This part holds a 12 mm piston together on its rod and carries the seal and the switch magnet. Datum: the face that meets the rear cushion, plus toward the rod.

The rod's shoulder is at 7.2 mm. Its neck is 4.17 mm and plain down to about 3.2 mm, then M4 to its end at -4.3 mm. The front half is a cup with a 1.6 mm floor against the shoulder, so its inner face is at 5.6 mm; its rim, 8.7 mm inside, ends at 3.5 mm.

The seal fits an 8 mm seat, is 2.3 mm wide and must not be clamped. The magnet is 8.5 x 6 x 2 mm. No air may leak along the neck.

On the minus side there is a 7.2 mm hole in the cushion and cover, 9.9 mm deep from the datum, which shrinks by up to 0.9 mm in an overload. Air must still flow round whatever stands there. Stop blows pull 450 N on the thread.

A thread that must not leak suggests a blind nut, and the hole behind the piston has room for one. The part is turned from 6061-T6, with pilot, thread and seal seat in one chucking, and a hexagon milled last.

The cap is 6.3 mm across and 8.5 mm long, which leaves 0.5 mm at the bottom in an overload and an air ring round it. Its last 3 mm is a 5.5 mm hexagon. The thread ends just before the hexagon begins, so the flats don't thin the threaded wall.

A 4.2 mm pilot, 3.5 mm deep, centres the half on the neck. About 6.4 mm of M4 is engaged.

On the plus side stand a 1 mm flange of 11.7 mm, an 8 mm seal seat 2.5 mm wide, and a 5.9 mm hub, 2.1 mm long, for the magnet. The hub's end at 5.6 mm takes the clamp load metal to metal, so seal and magnet stay free.

The part in build123d (millimetres):

```python
"""Rear piston half. Seal and magnet slide on over the hub, whose end clamps the front half. The face that meets the cushion lies on z = 0."""

import math
from build123d import *

EDGE = 0.2  # broken edges
LEAD = 0.3  # lead-in of seats and rods
DRILL_POINT = 118
COARSE = {2.5: 0.45, 3: 0.5, 4: 0.7, 5: 0.8, 6: 1}  # ISO metric pitches
SEAT_LEAD_ANGLE = 30
NECK_D = 4.2
NECK_THREAD_D = 4
HALF_D = 11.7
FLANGE_T = 1
SEAL_SEAT_D, SEAL_SEAT_L = 8, 2.5
HUB_D, HUB_L = 5.9, 2.1
HUB_END = FLANGE_T + SEAL_SEAT_L + HUB_L
CAP_D, CAP_L = 6.3, 8.5
CAP_AF, CAP_HEX_L = 5.5, 3
CAP_PILOT_L, CAP_TAP_L, CAP_DRILL_L = 3.5, 11, 12.2  # from the hub's end; its thread begins over a pitch past the neck's plain part


def half_section(points, plane=Plane.XZ):
    """What a round piece is revolved from: (radius, z), or (x, radius) on another plane."""
    with BuildSketch(plane) as sketch:
        with BuildLine():
            Polyline(*points, close=True)
        make_face()
    return sketch.sketch


def tap_drill(d):
    return round(d - COARSE[d], 2)


def drilled(d, depth, thread=0, thread_depth=0, sink=0):
    """A blind hole down from z = 0 that ends in the drill's point, with its thread and countersink."""
    mouth = (thread or d) / 2
    points = [(0, 0), (mouth + sink, 0), (mouth, -sink)] if sink else [(0, 0), (mouth, 0)]
    if thread:
        points += [(mouth, -thread_depth), (d / 2, -thread_depth)]
    points += [(d / 2, -depth), (0, -depth - d / 2 / math.tan(math.radians(DRILL_POINT / 2)))]
    with BuildPart() as hole:
        revolve(half_section(points), Axis.Z)
    return hole.part


def seat(d, depth, lead=LEAD, angle=45):
    """A flat-bottomed bore down from z = 0, with its lead-in."""
    with BuildPart() as hole:
        revolve(half_section([(0, 0), (d / 2 + lead * math.tan(math.radians(angle)), 0), (d / 2, -lead), (d / 2, -depth), (0, -depth)]), Axis.Z)
    return hole.part


def rear_half_steps():
    """Hub, seal seat and flange, as (radius, z) from the hub's end."""
    r, seal, hub, step, edge = HALF_D / 2, SEAL_SEAT_D / 2, HUB_D / 2, FLANGE_T + SEAL_SEAT_L, EDGE / 2
    return [(hub - edge, HUB_END), (hub, HUB_END - edge), (hub, step), (seal - EDGE, step), (seal, step - LEAD), (seal, FLANGE_T), (r - edge, FLANGE_T), (r, FLANGE_T - edge)]


r, cap, edge = HALF_D / 2, CAP_D / 2, EDGE / 2
with BuildPart() as half:
    revolve(half_section([(0, HUB_END), *rear_half_steps(), (r, edge), (r - edge, 0), (cap, 0), (cap, LEAD - CAP_L), (cap - LEAD, -CAP_L), (0, -CAP_L)]), Axis.Z)
    with BuildSketch(Plane.XY.offset(-CAP_L)):
        Circle(CAP_D)
        RegularPolygon(CAP_AF / 2, 6, major_radius=False, mode=Mode.SUBTRACT)
    extrude(amount=CAP_HEX_L, mode=Mode.SUBTRACT)
    with Locations((0, 0, HUB_END)):
        add(drilled(tap_drill(NECK_THREAD_D), CAP_DRILL_L, NECK_THREAD_D, CAP_TAP_L), mode=Mode.SUBTRACT)
        add(seat(NECK_D, CAP_PILOT_L, LEAD, SEAT_LEAD_ANGLE), mode=Mode.SUBTRACT)

result = half.part
```
